- Stiffens the corner of a hinged jaw that closes round tree trunks on an orchard robot's tool.
- Datum: the jaw's hinge axis; z = 0 on top of both bars.
- Bars are 20 × 20 slotted aluminium. One lies along x = 0, from y = -132 to 18. The other lies along y = -122, from x = 10 outward.
- M5 through holes wait in the bars at (0, -55), (0, -80), (32, -122) and (54, -122).
- One M5 screw already draws the second bar's end against the first.
- With the jaw at its stop, a trunk can push with 75 N at (364, 65), square to the line from the hinge.
- A stop dowel, 6 mm across, stands at (0, -34.4), and its mate swings round the hinge at that radius.
- A 9 mm board lies on the second bar, beyond a line from (35, -43) to (72, -132).
- Wet with herbicide; 25 a year.

At the stop, 75 N make about 29 N m in the corner, and a single end screw would let the bars work loose. An L-shaped plate on top, with two bolts in each bar, ties them in the plane where the moment acts.

I laser-cut it from 2 mm 304, which stands the spray without paint, and tumble the edges. Its legs are 20 mm wide, like the bars. The inside corner has a 34 mm radius, because that is where the plate would tear first.

At the hole at y = -80 the leg keeps 130 mm³. The bend is weaker: between the inside radius and the cut-off outer corner it is 18 mm wide, which makes 109 mm³. If the plate worked alone, it would see about 265 MPa there, well over its yield of some 210 MPa. So it relies on the end screw to take at least a fifth of the load, and that screw must be kept tight.

The upper leg ends at y = -44, some 6 mm clear of the stop dowels. The other ends at x = 64 with a rounded corner, just short of the board. Two 4 mm holes lie near the bend.

The part in CadQuery (millimetres):

```python
"""Corner plate."""

import cadquery as cq

TOOL_PLATE_T = 2
JAW_Y = -122
CORNER_BOLTS = [(0, -55), (0, -80), (32, JAW_Y), (54, JAW_Y)]
CORNER_HOLES = [(4, -98), (18, JAW_Y + 4)]
CLEAR = {2: 2.4, 2.5: 2.9, 3: 3.4, 4: 4.5, 5: 5.5, 6: 6.6, 8: 9, 10: 11}


def outline(points, thickness):
    """A plate of a polygon; a third number rounds that corner."""
    body = cq.Workplane("XY").polyline([p[:2] for p in points]).close().extrude(thickness)
    for x, y, radius in (p for p in points if len(p) > 2):
        corner = cq.selectors.NearestToPointSelector((x, y, thickness / 2))
        body = body.edges("|Z").edges(corner).fillet(radius)
    return body


plate = outline([(-10, -44, 3), (-10, -92), (20, JAW_Y - 10, 10), (64, JAW_Y - 10, 3), (64, JAW_Y + 10, 3), (10, JAW_Y + 12, 34), (10, -44, 3)], TOOL_PLATE_T)
plate = (
    plate.faces(">Z")
    .workplane(origin=(0, 0, TOOL_PLATE_T))
    .pushPoints(CORNER_BOLTS)
    .hole(CLEAR[5])
    .pushPoints(CORNER_HOLES)
    .hole(4)
)

result = plate
```
